Frame for a 22 g toy quadcopter, 300,000 a year. It carries everything and stands on the floor. Datum: floor, centre of the rotor square; x forward, y left, z up; mm.

- Motors: upright cans, 6 across, 15 long, at (±23, ±23), undersides at z 2.5. Leads leave below; their 4.25 x 3.2 plugs must pass through. Motors are replaceable.
- Propellers: 30.9 across, blades z 18 to 21.5; guard them from the side.
- Board: underside z 18.5; holes for 1.4 screws at (18, 0), (-17, 0), (0, ±18); 1.4 locating holes at (2.6, ±18).
- Canopy: tabs at y ±20 to ±21 with 1.8 holes at x 0, z 17.4, and below each hole a guide 2.2 wide and 0.3 deep in the tab's inner face; legs at (±24.4, ±3.3), z 18.3.
- Battery: 27.5 x 17.3 x 7.3, front end x 14.8, underside z 6; slides in from behind, pressed down by foam, released by hand.
- Power lead: two 1.2 wires flat under the board, at y 2.7 and 3.9 where they cross x -17, then down behind. Their 5.9 x 4.5 x 6 socket must pass down there too, and the battery must slide in under the lead.

Loads: 6 N a foot, and falls.

Everything here hangs between four rotors, so I make one piece: injection moulded PP, light and able to bend far before it cracks.

Each propeller gets a duct with a 0.8 mm wall and a flared lip. Three struts carry the motor socket, which is also the foot. At 6 N a foot a 1.9 x 1.3 mm strut sees about 22 MPa, under PP's yield near 30. A hard, flat fall may still bend it.

The socket grips the can on two lands of 5.9 mm bore. Its 3.6 mm windows pass the plug on edge, and a 1.6 mm hole in the sole lets a pin push the motor out.

Two straps, 17.9 mm wide inside at their floor, guide the battery. A keel joins them and runs on as a tongue with a 0.5 mm barb, ramped on both sides so that a hand's pull frees the pack.

Posts take the screws, and 1.2 mm dowels locate the board. Pegs with curved tops spread the canopy's tabs. Ribs rise to the lips, so the mould needs no slides.

CAD program (build123d, mm):

```python
"""Frame."""

import functools
import math
from build123d import *

DRAFT = 0.7
ON_FLOOR = (Align.CENTER, Align.CENTER, Align.MIN)
PITCH = 46
ARM = PITCH / 2
DUCT_Z, FLARE_Z, LIP_Z, RIM_Z = 13.9, 18.8, 21.1, 21.5
DUCT_R, THROAT_R, DUCT_WALL, LIP_R, LIP_W = 16.1, 16.3, 0.8, 18.3, 0.8
STRUT_ANGLES, WIDE_ANGLE = (90, -30), -150
STRUT_W, WIDE_W, STRUT_H = 1.9, 2.6, 1.3
ROOT_L, ROOT_FLARE = 1.6, 0.6
HAUNCH_L, HAUNCH_H = 6.5, 1  # each strut deepens toward the socket, where a landing bends it most
STRUT_RIB_W, STRUT_RIB_H = 1.6, 0.9
GUSSET_R, GUSSET_H, BOSS_R = 1.5, 3, 0.9
CLIP_AT, CLIP_L, CLIP_W, LUG = 7.5, 5, 3.2, 0.8
CLIP_SLOT_L, CLIP_SLOT_W, HOOK_L, HOOK_T, HOOK_GAP = 2.4, 1.2, 1.8, 0.7, 0.7
CLIP_SLOT_Y = -(WIDE_W + CLIP_SLOT_W) / 2
SOCKET_BORE, LAND_L, SEAT_RELIEF = 5.9, 3.5, 0.06  # two lands, 0.1 tight on the 6 mm can of a 615 motor
SOCKET_R, COLLAR_R, FOOT_R = 3.95, 4.1, 2.8
FOOT_H, FOOT_CHAMFER, COLLAR_Z, SOCKET_Z, LEAD_IN = 2.5, 0.9, 12.2, 16.9, 0.3
WINDOW_W, WINDOW_Z, NOTCH_W = 3.6, 10, 2
SOLE_T, WELL_R, PUSH_HOLE_D = 0.7, 2, 1.6  # the leads turn in a well over the sole, however the can is turned
RIB_Z, RISER_FOOT_R, RISER_R, RIB_ROOT_R = 18.3, 19.1, 18.4, 1.2
RAIL_T, BRIDGE_T, CROSS_T, STAY_T, CROSS_Z = 1.4, 1.8, 1.5, 1.1, 14.5
END_BRIDGE_X, BACKING_T = 24.8, 0.7  # each duct is backed between rail and side bridge, where its wide strut lands
TAIL_BRIDGE_Z = 15.1  # the power lead passes between this bridge and the pack as that slides in over its barb
PEG_D, PEG_Y, PEG_Z = 1.6, 21.8, 17.3
PEG_RAMP_L, PEG_RAMP_R, PEG_LAND = 1.8, 3, 0.3  # the peg's top curves down to its tip and cams the canopy's tab outward, steepest where that is stiffest
CORBEL_Y, CORBEL_W, CORBEL_H = 20.15, 1.2, 1.1  # a corbel carries each peg out into the guide of the canopy's tab
POST_AT, REAR_POST_AT, POST_D, PILOT_D = 18, 17, 3.2, 1.1  # the power socket passes between the rear post and the tail bridge
POSTS = [(POST_AT, 0), (0, POST_AT), (-REAR_POST_AT, 0), (0, -POST_AT)]
DOWEL_X = 2.6
DOWEL_D = 1.2
DOWEL_H = 1.6
DOWELS = [(DOWEL_X, POST_AT), (DOWEL_X, -POST_AT)]
CELL_L = 26
CELL_W = 17
TAPE_T = 0.15
CELL_TAB_L = 1.35
PACK_L = CELL_L + CELL_TAB_L + TAPE_T
CAGE_W, CAGE_Z, CAGE_WALL, FLOOR_T, CAGE_R = 20, 5.1, 0.9, 0.9, 1.3
FLOOR_Z = CAGE_Z + FLOOR_T
STRAP_XS, STRAP_L, MOUTH_L, MOUTH_FLARE = (-4, 8), 5, 0.7, 0.45  # the pack's flanks stand free behind the straps, to be pinched
STOP_X, STOP_Z = 14.8, 10.2
PACK_END_X = STOP_X - PACK_L
KEEL_W, CATCH_H, CATCH_LAND, CATCH_PLAY, CATCH_IN, CATCH_OUT = 5, 0.5, 0.6, 0.2, 30, 35  # the last two are its ramps' angles
BOARD_Z = 18.5
POWER_LANES, GROOVE_W, GROOVE_H = (3.9, 2.7), 2.4, 1.1  # a groove in the rear rib guides the power lead and pinches it by 0.1
SCREW_D = 1.4


def below(z):
    """A sketch plane at height z that extrudes downward."""
    return Plane((0, 0, z), x_dir=(1, 0, 0), z_dir=(0, 0, -1))


def lean(height):
    """How far a drafted face leans over that height."""
    return height * math.tan(math.radians(DRAFT))


def turned(*profile):
    """A section of (radius, z) points, to be revolved about z."""
    with BuildSketch(Plane.XZ) as section:
        Polygon(*profile, align=None)
    return section.sketch


def duct_section(filled=False):
    """The duct's wall with its flared lip; filled: the air inside it, out to the middle of the wall."""
    throat, mouth = THROAT_R, LIP_R - LIP_W
    with BuildSketch(Plane.XZ) as section:
        with BuildLine():
            if filled:
                half = DUCT_WALL / 2
                Polyline((0, DUCT_Z), (DUCT_R + half, DUCT_Z), (throat + half, FLARE_Z + 0.7), (mouth + half, RIM_Z - 0.2), (0, RIM_Z - 0.2), close=True)
            else:
                inside = Line((DUCT_R, DUCT_Z), (throat, FLARE_Z))
                TangentArc(inside @ 1, (mouth, RIM_Z), tangent=inside % 1)
                Polyline((mouth, RIM_Z), (LIP_R - 0.1, RIM_Z), (LIP_R, RIM_Z - 0.1), (LIP_R, LIP_Z - 0.1))
                outside = Line((DUCT_R + DUCT_WALL, DUCT_Z), (throat + DUCT_WALL, FLARE_Z))
                TangentArc(outside @ 1, (LIP_R, LIP_Z - 0.1), tangent=outside % 1)
                Line(inside @ 0, outside @ 0)
        make_face()
    return section.sketch


def seat_section(z):
    """A bore with a land from z upward; above the land it stands clear of the can. Under the can lie the well and the hole to push it out."""
    land, clear = SOCKET_BORE / 2, SOCKET_BORE / 2 + SEAT_RELIEF
    top = clear + lean(SOCKET_Z - z - LAND_L)
    under = [(FOOT_R, FOOT_H), (FOOT_R, z)] if z > FOOT_H else []
    well = [(0, 0), (PUSH_HOLE_D / 2, 0), (PUSH_HOLE_D / 2, SOLE_T), (WELL_R, SOLE_T), (WELL_R + lean(FOOT_H - SOLE_T), FOOT_H)]
    return turned(*well, *under, (land, z), (land + lean(LAND_L), z + LAND_L), (clear, z + LAND_L + LEAD_IN), (top, SOCKET_Z - LEAD_IN),
                  (top + LEAD_IN, SOCKET_Z), (0, SOCKET_Z))


@functools.cache
def socket_bore():
    """The can is gripped low down by the two legs, and over the two windows by the collar. A notch leads from the well into the window toward +x."""
    with BuildPart() as strip:
        with BuildSketch():
            Rectangle(3 * COLLAR_R, WINDOW_W)
        extrude(amount=RIM_Z, taper=DRAFT)
    with BuildPart() as over_windows:
        revolve(seat_section(WINDOW_Z), axis=Axis.Z)
        add(strip.part, mode=Mode.INTERSECT)
    with BuildPart() as bore:
        revolve(seat_section(FOOT_H), axis=Axis.Z)
        add(strip.part, mode=Mode.SUBTRACT)
        add(over_windows.part)
        with BuildSketch(Plane.XY.offset(SOLE_T)):
            Circle(FOOT_R)
            Rectangle(SOCKET_R, NOTCH_W, align=(Align.MIN, Align.CENTER), mode=Mode.INTERSECT)
        extrude(amount=FOOT_H - SOLE_T)
    return bore.part


@functools.cache
def motor_socket():
    """Socket and foot, with a window on each side; the motor's plug goes down the bore and out through one."""
    with BuildPart() as windows:
        with BuildSketch():
            Rectangle(3 * COLLAR_R, WINDOW_W + 2 * lean(WINDOW_Z))
        extrude(amount=WINDOW_Z, taper=DRAFT)
        Cylinder(FOOT_R, 2 * WINDOW_Z, mode=Mode.SUBTRACT)
    with BuildPart() as socket:
        foot_r, step_r = SOCKET_R - lean(COLLAR_Z), COLLAR_R - lean(2)
        revolve(turned((0, 0), (foot_r - FOOT_CHAMFER, 0), (foot_r, FOOT_CHAMFER), (SOCKET_R, COLLAR_Z), (step_r, COLLAR_Z),
                       (COLLAR_R, DUCT_Z), (step_r, SOCKET_Z), (0, SOCKET_Z)), axis=Axis.Z)
        add(socket_bore(), mode=Mode.SUBTRACT)
        add(windows.part, mode=Mode.SUBTRACT)
    return socket.part


@functools.cache
def strut(wide):
    """A strut along +x with its gusset at the duct; the wide one has a rib and the clip for the motor's leads."""
    start, end, half = COLLAR_R - 0.6, DUCT_R + 0.3, (WIDE_W if wide else STRUT_W) / 2
    with BuildPart() as part:
        with BuildSketch(Plane.XY.offset(DUCT_Z)):
            edge = [(start, half + ROOT_FLARE), (start + ROOT_L, half), (end, half)]
            Polygon(*[(x, -y) for x, y in edge], *edge[::-1], align=None)
            if wide:
                with Locations((CLIP_AT, -CLIP_W / 2)):
                    Rectangle(CLIP_L, CLIP_W)
                with Locations((CLIP_AT, CLIP_SLOT_Y)):
                    Rectangle(CLIP_SLOT_L, CLIP_SLOT_W, mode=Mode.SUBTRACT)
        extrude(amount=STRUT_H)
        with BuildSketch(Plane.XZ):
            top = DUCT_Z + STRUT_H
            Polygon((start, top), (start + HAUNCH_L, top), (start, top + HAUNCH_H), align=None)
        extrude(amount=STRUT_W / 2, both=True)
        with Locations((DUCT_R if wide else end + 0.1, 0, DUCT_Z)):
            Cone(GUSSET_R, BOSS_R if wide else 0.1, GUSSET_H, align=ON_FLOOR)
        if wide:
            with Locations(((start + end) / 2, 0, DUCT_Z + STRUT_H + STRUT_RIB_H / 2)):
                Box(end - start, STRUT_RIB_W, STRUT_RIB_H)
            with BuildSketch(Plane.YZ.offset(CLIP_AT)):
                seat, heel, toe = DUCT_Z - HOOK_GAP, CLIP_SLOT_Y - CLIP_SLOT_W / 2, CLIP_SLOT_Y + CLIP_SLOT_W / 2 - 0.1
                Polygon((-CLIP_W, DUCT_Z), (-CLIP_W, seat - HOOK_T), (toe, seat - HOOK_T), (toe, seat), (heel, seat), (heel, DUCT_Z), align=None)
            extrude(amount=HOOK_L / 2, both=True)
            with Locations((CLIP_AT + (CLIP_L - LUG) / 2, HOOK_T / 2 - CLIP_W, DUCT_Z - HOOK_GAP / 2)):
                Box(LUG, HOOK_T, HOOK_GAP)
        Cylinder(DUCT_R + DUCT_WALL - 0.2, 2 * RIM_Z, mode=Mode.INTERSECT)
    return part.part


@functools.cache
def duct():
    """The front left duct with its struts and socket, about its rotor axis."""
    with BuildPart() as part:
        revolve(duct_section(), axis=Axis.Z)
        for angle in STRUT_ANGLES:
            add(strut(False), rotation=(0, 0, angle))
        add(strut(True), rotation=(0, 0, WIDE_ANGLE))
        add(motor_socket(), rotation=(0, 0, WIDE_ANGLE))
    return part.part


def bay_section(x, flare):
    """The inside of a battery strap, widened by flare at the walls and the floor."""
    top = CAGE_W / 2 - CAGE_WALL + flare
    low = top - lean(RIB_Z - FLOOR_Z + flare)
    with BuildSketch(Plane.YZ.offset(x)) as section:
        Polygon((-low, FLOOR_Z - flare), (low, FLOOR_Z - flare), (top, RIB_Z), (-top, RIB_Z), align=None)
        fillet(section.vertices().group_by(Axis.Y)[0], CAGE_R - CAGE_WALL + flare)
    return section.sketch


@functools.cache
def strap_room(x):
    """The room inside the battery strap at x, with a lead-in at its rear edge."""
    rear = x - STRAP_L / 2
    with BuildPart() as room:
        loft([bay_section(rear - 0.25, MOUTH_FLARE), bay_section(rear + 0.1, MOUTH_FLARE), bay_section(rear + MOUTH_L, 0),
              bay_section(rear + STRAP_L + 0.25, 0)], ruled=True)
    return room.part


@functools.cache
def keel():
    """Carries the pack from strap to strap, and runs on as a springy tongue whose broad barb rises behind the pack."""
    foot = PACK_END_X - CATCH_PLAY
    crest = foot - CATCH_H / math.tan(math.radians(CATCH_OUT))
    end = crest - CATCH_LAND - CATCH_H / math.tan(math.radians(CATCH_IN))
    with BuildPart() as part:
        with BuildSketch(Plane.XZ):
            Polygon((STRAP_XS[1], FLOOR_Z), (foot, FLOOR_Z), (crest, FLOOR_Z + CATCH_H), (crest - CATCH_LAND, FLOOR_Z + CATCH_H), (end, FLOOR_Z),
                    (end, CAGE_Z), (STRAP_XS[1], CAGE_Z), align=None)
        extrude(amount=KEEL_W / 2, both=True)
    return part.part


def rib_plan(at, length, width):
    """A rib in plan at the height of the lips, its roots rounded into the ducts."""
    with BuildSketch(Plane.XY.offset(LIP_Z + 0.1)) as plan:
        with Locations(at):
            Rectangle(length, width)
        with GridLocations(PITCH, PITCH, 2, 2):
            Circle(DUCT_R + DUCT_WALL - 0.1)
        fillet(plan.edges().filter_by(GeomType.LINE).vertices(), RIB_ROOT_R)
        with Locations(at):
            Rectangle(length + 3 * RIB_ROOT_R, width + 3 * RIB_ROOT_R, mode=Mode.INTERSECT)
    return plan.sketch


def peg_ramp(side):
    """What lies over the ramp of the peg on that side."""
    tip = PEG_Z - PEG_D / 2 + PEG_LAND
    with BuildPart() as ramp:
        with BuildSketch(Plane.YZ):
            with BuildLine():
                nose = RadiusArc((side * (PEG_Y - PEG_RAMP_L), RIB_Z), (side * PEG_Y, tip), side * PEG_RAMP_R)
                Polyline(nose @ 1, (side * (PEG_Y + 1), tip), (side * (PEG_Y + 1), RIB_Z), nose @ 0)
            make_face()
        extrude(amount=PEG_D, both=True)
    return ramp.part


def peg_corbel(side):
    """Under the root of the peg on that side; its foot slopes back into the post."""
    root, knee = POST_AT + BRIDGE_T / 2, PEG_Z - CORBEL_H
    with BuildPart() as corbel:
        with BuildSketch(Plane.YZ):
            Polygon((side * root, PEG_Z), (side * CORBEL_Y, PEG_Z), (side * CORBEL_Y, knee), (side * root, knee - (CORBEL_Y - root)), align=None)
        extrude(amount=CORBEL_W / 2, both=True)
    return corbel.part


def lead_groove():
    """Across the rear rib: it keeps the power lead off the post, and its pull off the solder."""
    with BuildPart() as groove:
        with BuildSketch(Plane.YZ.offset(-REAR_POST_AT)):
            with Locations((sum(POWER_LANES) / 2, BOARD_Z - GROOVE_H)):
                Trapezoid(GROOVE_W + 2 * LEAD_IN, GROOVE_H, 75, rotation=180, align=(Align.CENTER, Align.MAX))
        extrude(amount=CROSS_T, both=True)
    return groove.part


@functools.cache
def centre():
    """Ribs, bridges, board posts, pegs and battery cage between the ducts."""
    rail_y = CAGE_W / 2 - CAGE_WALL + MOUTH_FLARE + RAIL_T / 2
    ribs = [((0, side * rail_y), 28, RAIL_T, DUCT_Z) for side in (1, -1)]
    ribs += [((0, side * POST_AT), 16, BRIDGE_T, DUCT_Z) for side in (1, -1)]
    ribs += [((x, 0), CROSS_T, 16, CROSS_Z) for x in (POST_AT, -REAR_POST_AT)]
    ribs += [((x, 0), CROSS_T, 14, foot) for x, foot in ((END_BRIDGE_X, CROSS_Z), (-END_BRIDGE_X, TAIL_BRIDGE_Z))]
    webs = [((0, side * (rail_y + POST_AT) / 2), STAY_T, POST_AT - rail_y, DUCT_Z) for side in (1, -1)]
    webs += [((STOP_X + STAY_T / 2 - lean(9), 0), STAY_T, CELL_W, STOP_Z), (((STOP_X + POST_AT) / 2, 0), POST_AT - STOP_X - 1, STAY_T, CROSS_Z)]
    # Each rib rises to the lip where it meets a duct, so that the flare leaves no undercut
    with BuildPart() as headroom:
        with Locations((0, 0, RIB_Z)):
            Box(2 * PITCH, 2 * PITCH, RIM_Z - RIB_Z, align=ON_FLOOR)
            with GridLocations(PITCH, PITCH, 2, 2):
                Cone(RISER_FOOT_R, RISER_R, RIM_Z - RIB_Z, align=ON_FLOOR, mode=Mode.SUBTRACT)
    with BuildPart() as air:
        revolve(duct_section(filled=True), axis=Axis.Z)
    with BuildPart() as backing:
        outer, height = DUCT_R + DUCT_WALL + BACKING_T, LIP_Z - 0.3 - DUCT_Z
        with Locations((ARM, ARM, DUCT_Z)):
            Cone(outer, outer + 2 * lean(height), height, align=ON_FLOOR)
        with Locations((0, rail_y)):
            Box(ARM, POST_AT - rail_y, RIM_Z, align=Align.MIN, mode=Mode.INTERSECT)
        mirror(about=Plane.XZ)
        mirror(about=Plane.YZ)
    with BuildPart() as part:
        # Battery straps
        with BuildSketch(below(RIB_Z)):
            with Locations(*[(x, 0) for x in STRAP_XS]):
                Rectangle(STRAP_L, CAGE_W)
        extrude(amount=RIB_Z - CAGE_Z, taper=DRAFT)
        fillet(part.edges().group_by(Axis.Z)[0].filter_by(Axis.X), CAGE_R)
        add([strap_room(x) for x in STRAP_XS], mode=Mode.SUBTRACT)
        add(keel())
        for at, length, width, foot in ribs:
            extrude(-rib_plan(at, length, width).face(), amount=LIP_Z + 0.1 - foot, taper=DRAFT)
        for (x, y), length, width, foot in webs:
            with BuildSketch(below(LIP_Z + 0.1)):
                with Locations((x, -y)):
                    Rectangle(length, width)
            extrude(amount=LIP_Z + 0.1 - foot, taper=DRAFT)
        add(headroom.part, mode=Mode.SUBTRACT)
        add(backing.part)
        add(lead_groove(), mode=Mode.SUBTRACT)
        # Canopy pegs
        for side in (1, -1):
            with BuildSketch(Plane((0, side * POST_AT, PEG_Z), z_dir=(0, side, 0))):
                Circle(PEG_D / 2)
            extrude(amount=PEG_Y - POST_AT)
            add(peg_ramp(side), mode=Mode.SUBTRACT)
            add(peg_corbel(side))
        # Board posts and dowels
        for x, y in POSTS:
            with Locations((x, y, BOARD_Z)):
                height = BOARD_Z - (DUCT_Z if y else CROSS_Z)
                Cone(POST_D / 2 - lean(height), POST_D / 2, height, align=(Align.CENTER, Align.CENTER, Align.MAX))
        with BuildSketch(below(BOARD_Z)):
            with Locations(*POSTS):
                Circle(PILOT_D / 2 + lean(2))
        extrude(amount=BOARD_Z - DUCT_Z, taper=DRAFT, mode=Mode.SUBTRACT)
        with Locations(*[(x, y, BOARD_Z - LEAD_IN / 2) for x, y in POSTS]):
            Cone(PILOT_D / 2, SCREW_D / 2, LEAD_IN, mode=Mode.SUBTRACT)
        with Locations(*[(x, y, RIB_Z) for x, y in DOWELS]):
            Cone(DOWEL_D / 2, DOWEL_D / 2 - lean(DOWEL_H), DOWEL_H, align=ON_FLOOR)
        chamfer(part.edges().filter_by_position(Axis.Z, RIB_Z + DOWEL_H - 0.01, RIB_Z + DOWEL_H + 0.01).filter_by(lambda e: e.is_closed), LEAD_IN)
        with GridLocations(PITCH, PITCH, 2, 2):
            add(air.part, mode=Mode.SUBTRACT)
    return part.part


@functools.cache
def make_frame():
    with BuildPart() as frame:
        with Locations((ARM, ARM)):
            add(duct())
        mirror(about=Plane.XZ)
        mirror(about=Plane.YZ)
        add(centre())
    return frame.part


result = make_frame()
```
